The rear bracket of a servo motor holds the floating bearing, the encoder's room and two connectors. z runs rearward from its joint face, y up.

- Body in front: bore 81.5, M5 threads at (±44, ±28.5), dowel 3 at (28.5, -44).
- Bearing 15 x 35 x 11, z = -8 to 3, sliding axially; behind it a spring 3 high pushes with 135 N. Radial load 154 N.
- Encoder 56 across, z = 18 to 58. Its arm takes M3 screws at (±38, 0), z = 59.5.
- Earth screw M4 near the top.
- Cover at z = 71, M5 screws at (±28.5, ±44).
- Connectors on a flat at y = 58, centred at x = ±18, z = 36, M2.5 screws 19.8 apart; their plugs pass down through the flat.
- Plugs also pass forward: 9.6 square at radius 29.5, 135 degrees; 7 square at radius 30, 60 degrees; latches add 2.2.

Watertight to 1 m. Width at most 100. 3000 a year.

A connector pad some 14 mm thick meets walls of about 4 to 6. Pressure casting would leave pores there, right where threads and O-rings go, so I choose gravity die casting in A356.

The room opens fully to the rear with 1.2 degrees of draft, so one core forms it. A 5 mm wall closes its front and carries a 44 mm hub, 4.5 round the bearing. The seat is bored to 35.02 so the outer ring can slide, with its floor at z = 6 for the spring.

Two windows, 12 x 17 and 10 x 14, let the plugs and their latches through the wall. Two 15 mm bores bring them down from the pad.

Three ribs rise from the wall and are faced at z = 59.5: two for the encoder's arm and one for the earth screw, which so gets bare metal of its own. The 7 mm spigot has a groove that squeezes a 1.5 O-ring to 1.15. A shoulder 7 thick takes the front M5 screws.

The part in build123d (millimetres):

```python
"""Rear housing. z = 0 is its joint face.

A station (..._AT) is a distance behind the motor's mounting face, which lies 106 in front of the joint face.
"""

from functools import cache
from math import cos, dist, radians, sin, sqrt, tan
from build123d import *

FLANGE = 100
FLANGE_T = 12
SPOT_FACE_D = 9.5  # facing on top of the three ribs
STOCK, CORE_DRAFT, CAST_R = 1, 3, 1.5  # machining stock, draft of short cores, inside radius of the castings
LEAD = 0.5  # lead-in chamfer
HALF, ARM, DIAGONAL = 49, 33, 70  # half width, half width of an arm, x + y on the floor of a corner channel
EDGE_R, CHANNEL_R = 1.5, 4
SIDE_X, SIDE_Y, SIDE_R = 39, 22.5, 5  # the side arms are cut back to here behind the rear shoulder
SCREW_NEAR, SCREW_FAR = 28.5, 44
UPRIGHT = [(i * SCREW_NEAR, j * SCREW_FAR) for i, j in ((1, 1), (-1, 1), (-1, -1), (1, -1))]  # cover screws; the dowel stands in line with one of them
LYING = [(i * SCREW_FAR, j * SCREW_NEAR) for i, j in ((1, 1), (-1, 1), (-1, -1), (1, -1))]  # rear housing screws
PITCH = {2.5: 0.45, 3: 0.5, 4: 0.7, 5: 0.8}
M5_CLEAR = 5.5
M5_THREAD = 13.5
M5_DRILL = 16.5
M3_THREAD, M3_DRILL = 7.5, 9.5
DRILL_POINT = 140
HOUSING_AT, HOUSING_L = FLANGE_T, 94
REAR_BORE = 81.5
SPIGOT_L, SPIGOT_PLAY, SPIGOT_WALL = 7, 0.05, 3.75
GROOVE_DEPTH = 1.15
GROOVE_W = 2
GROOVE_FROM = 2
DOWEL_CLEAR = 3.3
DOWEL_DRILL = 5
REAR_DOWEL = UPRIGHT[3]
REAR_AT, REAR_L, SHOULDER_T, BODY_DRAFT = HOUSING_AT + HOUSING_L, 71, 7, 0.5
PAD_TOP, PAD_L, PAD_R = 58, 50, 0.8
WALL_T, ROOM_DRAFT = 5, 1.2  # bearing wall
ROOM = [(44.7, 16, 4), (34.5, 21, 4), (34.5, 29.5, 4), (27.5, 36.5, 4), (21.5, 36.5, 4), (19.5, 44.7, 4)]  # a quarter of the encoder room (x, y, radius)
REAR_HUB_D, REAR_HUB_FRONT, REAR_HUB_BACK, SHAFT_WAY = 44, -9, 9, 26
POST_R, POST_W, POST_TOP, POST_DRAFT = 38, 10, 59.5, 1  # ribs that rise to near the rim, where they are faced and tapped
POST_ANGLES, EARTH_ANGLE, EARTH_THREAD, EARTH_DRILL = (0, 180), 90, 8, 10  # two carry the torque arm, one the earth screw
LEAD_WAY, LEAD_WAY_END = 15, 35  # bores from the pad into the room, which the plugs pass
FOOT_THREAD, FOOT_DRILL = 6, 7.5
PHASE_R = 29.5
PHASE_ANGLE = 135
PHASE_WINDOW = (12, 17)
SENSOR_R = 30
SENSOR_ANGLE = 60
SENSOR_WINDOW = (10, 14)
WINDOW_R = 2.5  # corners of the windows in the bearing wall, through which the plugs go in
REAR_BEARING = (15, 21.4, 35, 11)
REAR_BEARING_AT = 98
FLOAT_PLAY = 0.02
REAR_BEARING_END = REAR_BEARING_AT + REAR_BEARING[3]
WAVE_GAP = 3
SOCKET_X = 18
SOCKET_AT = 142
FOOT_HOLES = 19.8


def polar(r, angle):
    return r * cos(radians(angle)), r * sin(radians(angle))


def rounded(corners):
    """A polygon of (x, y) or (x, y, radius) corners."""
    with BuildSketch() as sketch:
        Polygon(*[c[:2] for c in corners], align=None)
        for radius in sorted({c[2] for c in corners if len(c) > 2}):
            spots = [c[:2] for c in corners if c[2:] == (radius,)]
            fillet([v for v in sketch.vertices() if any(dist(s, (v.X, v.Y)) < 1e-6 for s in spots)], radius)
    return sketch.sketch


def four_quarters(quarter):
    half = quarter + [(-x, y, r) for x, y, r in reversed(quarter)]
    return half + [(-x, -y, r) for x, y, r in half]


def cross_corners():
    """The section of the stator housing and of the rear shoulder."""
    foot = DIAGONAL - ARM
    return four_quarters([(HALF, ARM, EDGE_R), (foot, ARM, CHANNEL_R), (ARM, foot, CHANNEL_R), (ARM, HALF, EDGE_R)])


def rear_corners(inset=0.0):
    """The section behind the rear shoulder, drawn in by the draft."""
    half, arm, x, y, diagonal = HALF - inset, ARM - inset, SIDE_X - inset, SIDE_Y - inset, DIAGONAL - inset * sqrt(2)
    return four_quarters([(half, y, EDGE_R - inset), (x, y, SIDE_R + inset), (x, diagonal - x, CHANNEL_R / 2 - inset),
                          (arm, diagonal - arm, CHANNEL_R + inset), (arm, half, EDGE_R - inset)])


def room_sketch(inset=0.0):
    """The encoder room at the rim, or an outline that much inside it."""
    corners, inner = four_quarters(ROOM), []
    for before, (x, y, r), after in zip([corners[-1], *corners], corners, [*corners[1:], corners[0]]):
        a, b = (Vector(x - before[0], y - before[1]).normalized(), Vector(after[0] - x, after[1] - y).normalized())
        shift = (a + b).rotate(Axis.Z, 90) * inset / (1 + a.dot(b))
        inner.append((x + shift.X, y + shift.Y, r - inset if a.cross(b).Z > 0 else r + inset))
    return rounded(inner)


def turned(profile):
    """A profile of (radius, z) or (radius, z, fillet) corners, turned about z."""
    section = rounded(profile)
    with BuildPart() as part:
        with BuildSketch(Plane.XZ):
            add(section)
        revolve(axis=Axis.Z)
    return part.part


def drafted(sketch, start, end, angle, floor_r=0.0):
    """A sketch drawn from z = start to z = end, narrowing by the draft angle, with its far edge rounded."""
    with BuildPart() as part:
        pull = Plane((0, 0, start), z_dir=(0, 0, end - start))
        for face in sketch.faces():
            with BuildPart():
                prism = extrude(face.moved(Pos(0, 0, start)), amount=abs(end - start), dir=pull.z_dir)
                draft(prism.faces().filter_by(Plane.XY, reverse=True), pull, angle)
        if floor_r:
            fillet(part.edges().group_by(Axis.Z)[-1 if end > start else 0], floor_r)
    return part.part


def point_of(d):
    return d / 2 / tan(radians(DRILL_POINT / 2))


def drilled(d, depth):
    """A blind hole from z = 0 toward -z."""
    return turned([(0, 0), (0, -depth - point_of(d)), (d / 2, -depth), (d / 2, 0)])


def tapped(d, thread, depth):
    """A blind tapped hole from z = 0 toward -z."""
    core = d - PITCH[d]
    return turned([(0, 0), (0, -depth - point_of(core)), (core / 2, -depth), (core / 2, -thread), (d / 2, -thread), (d / 2, 0)])


def spigot_profile(bore, face, way):
    """From a joint face along a spigot with its O-ring groove, to the lead-in at its end."""
    r, floor = (bore - SPIGOT_PLAY) / 2, bore / 2 - GROOVE_DEPTH
    steps = [(r, 0), (r, GROOVE_FROM), (floor, GROOVE_FROM), (floor, GROOVE_FROM + GROOVE_W), (r, GROOVE_FROM + GROOVE_W),
             (r, SPIGOT_L - LEAD), (r - LEAD, SPIGOT_L)]
    return [(x, face + way * z) for x, z in steps]


def slope(depth, draft=CORE_DRAFT):
    return depth * tan(radians(draft))


POSTS, EARTH_XY = [polar(POST_R, a) for a in POST_ANGLES], polar(POST_R, EARTH_ANGLE)
REAR_SEAT_FLOOR = REAR_BEARING_END + WAVE_GAP - REAR_AT
SOCKETS = [(i * SOCKET_X, SOCKET_AT - REAR_AT) for i in (-1, 1)]
FOOT_SCREWS = [(x + i * FOOT_HOLES / 2, z + j * FOOT_HOLES / 2) for x, z in SOCKETS for i in (-1, 1) for j in (-1, 1)]


@cache
def rear_housing_casting():
    face, rim, spigot_end, hub_end = -STOCK, REAR_L + STOCK, -SPIGOT_L - STOCK, REAR_HUB_FRONT - STOCK
    spigot, inner, hub, seat = REAR_BORE / 2 + STOCK, REAR_BORE / 2 - SPIGOT_WALL, REAR_HUB_D / 2, REAR_BEARING[2] / 2 - STOCK
    top = HALF - slope(PAD_L + STOCK, BODY_DRAFT)
    blend = rounded([(top, PAD_L, PAD_R), (top - slope(2, BODY_DRAFT), PAD_L + 2), (top - 1, PAD_L + 2), (top - 1, PAD_L - 1), (top + 2, PAD_L - 1), (top + 2, PAD_L)])
    with BuildSketch() as pad:
        with Locations((0, HALF - 3)):
            Rectangle(2 * ARM, PAD_TOP + 1.5 * STOCK - HALF + 3, align=(Align.CENTER, Align.MIN))
    with BuildSketch() as posts:
        with Locations(*[Rot(0, 0, a) * Pos(POST_R + POST_W / 2, 0) for a in (*POST_ANGLES, EARTH_ANGLE)]):
            SlotOverall(2 * POST_W, POST_W)
        Rectangle(2 * HALF - 4, 2 * HALF - 4, mode=Mode.INTERSECT)
    with BuildSketch() as windows:
        for r, angle, size in ((PHASE_R, PHASE_ANGLE, PHASE_WINDOW), (SENSOR_R, SENSOR_ANGLE, SENSOR_WINDOW)):
            with PolarLocations(r, 1, angle):
                RectangleRounded(*size, WINDOW_R)
    with BuildPart() as casting:
        add(drafted(rounded(rear_corners()), face, rim, BODY_DRAFT))
        add(drafted(rounded(cross_corners()), face, SHOULDER_T, BODY_DRAFT))
        add(drafted(pad.sketch, face, PAD_L, BODY_DRAFT))
        fillet([e for e in casting.edges().filter_by(Axis.X) if abs(e.center().Z - PAD_L) < 0.01 and e.center().Y > PAD_TOP], CAST_R + STOCK)
        with BuildSketch(Plane.YZ):  # the blend at the foot of the pad
            add(blend)
        extrude(amount=ARM - EDGE_R, both=True)
        add(drafted(room_sketch(), rim, WALL_T, ROOM_DRAFT, CAST_R), mode=Mode.SUBTRACT)
        add(drafted(posts.sketch, WALL_T, POST_TOP + STOCK, POST_DRAFT))
        add(turned([(inner, spigot_end), (spigot, spigot_end), (spigot + slope(SPIGOT_L, 2), face), (spigot, 1), (inner - slope(SPIGOT_L), 1)]))
        add(turned([(0, face - 1), (inner - slope(SPIGOT_L) + 0.1, face - 1), (inner - slope(SPIGOT_L), 0, CAST_R), (0, 0)]), mode=Mode.SUBTRACT)
        add(turned([(0, hub_end), (hub, hub_end), (hub + slope(-hub_end, 2), 0, CAST_R), (hub + 2, 0), (hub + 2, WALL_T), (hub, WALL_T, CAST_R), (hub - 0.3, REAR_HUB_BACK, CAST_R), (0, REAR_HUB_BACK)]))
        add(turned([(0, hub_end), (seat, hub_end), (seat - slope(REAR_SEAT_FLOOR - hub_end, 2), REAR_SEAT_FLOOR - STOCK, CAST_R), (SHAFT_WAY / 2, REAR_SEAT_FLOOR - STOCK),
                    (SHAFT_WAY / 2 + 0.2, REAR_HUB_BACK), (0, REAR_HUB_BACK)]), mode=Mode.SUBTRACT)
        for end in (REAR_HUB_BACK, -2 * CAST_R):  # the windows widen toward both halves of the die
            add(drafted(windows.sketch, 0, end, -CORE_DRAFT), mode=Mode.SUBTRACT)
    return casting.part


def rear_seat_profile():
    seat = (REAR_BEARING[2] + FLOAT_PLAY) / 2
    return [(seat + LEAD, REAR_HUB_FRONT), (seat, REAR_HUB_FRONT + LEAD), (seat, REAR_SEAT_FLOOR), (SHAFT_WAY / 2 - 1, REAR_SEAT_FLOOR)]


far, hub, inner = FLANGE, REAR_HUB_D / 2 + 2, REAR_BORE / 2 - SPIGOT_WALL - 2
cover_thread, post_thread, foot_thread = tapped(5, M5_THREAD, M5_DRILL), tapped(3, M3_THREAD, M3_DRILL), tapped(2.5, FOOT_THREAD, FOOT_DRILL)
dowel, earth_thread = drilled(DOWEL_CLEAR, DOWEL_DRILL), tapped(4, EARTH_THREAD, EARTH_DRILL)
with BuildPart() as housing:
    add(rear_housing_casting())
    add(turned([(far, 0), *spigot_profile(REAR_BORE, 0, -1), (inner, -SPIGOT_L), (inner, -far), (far, -far)]), mode=Mode.SUBTRACT)
    add(turned([(0, -far), (hub, -far), (hub, REAR_HUB_FRONT), *rear_seat_profile(), (0, REAR_SEAT_FLOOR)]), mode=Mode.SUBTRACT)
    split(bisect_by=Plane.XY.offset(REAR_L), keep=Keep.BOTTOM)
    split(bisect_by=Plane((0, PAD_TOP, 0), z_dir=(0, 1, 0)), keep=Keep.BOTTOM)
    with Locations(*[(x, y, POST_TOP) for x, y in (*POSTS, EARTH_XY)]):
        Cylinder(SPOT_FACE_D / 2, 2 * STOCK, align=(Align.CENTER, Align.CENTER, Align.MIN), mode=Mode.SUBTRACT)
    with Locations((*EARTH_XY, POST_TOP)):
        add(earth_thread, mode=Mode.SUBTRACT)
    with Locations(*[(x, y, SHOULDER_T) for x, y in LYING]):
        Hole(M5_CLEAR / 2, SHOULDER_T)
    with Locations(Location((*REAR_DOWEL, 0), (180, 0, 0))):
        add(dowel, mode=Mode.SUBTRACT)
    with Locations(*[(x, y, REAR_L) for x, y in UPRIGHT]):
        add(cover_thread, mode=Mode.SUBTRACT)
    with Locations(*[(x, y, POST_TOP) for x, y in POSTS]):
        add(post_thread, mode=Mode.SUBTRACT)
    with Locations(*[Location((x, PAD_TOP, z), (-90, 0, 0)) for x, z in SOCKETS]):
        Hole(LEAD_WAY / 2, PAD_TOP - LEAD_WAY_END)
    with Locations(*[Location((x, PAD_TOP, z), (-90, 0, 0)) for x, z in FOOT_SCREWS]):
        add(foot_thread, mode=Mode.SUBTRACT)

result = housing.part
```
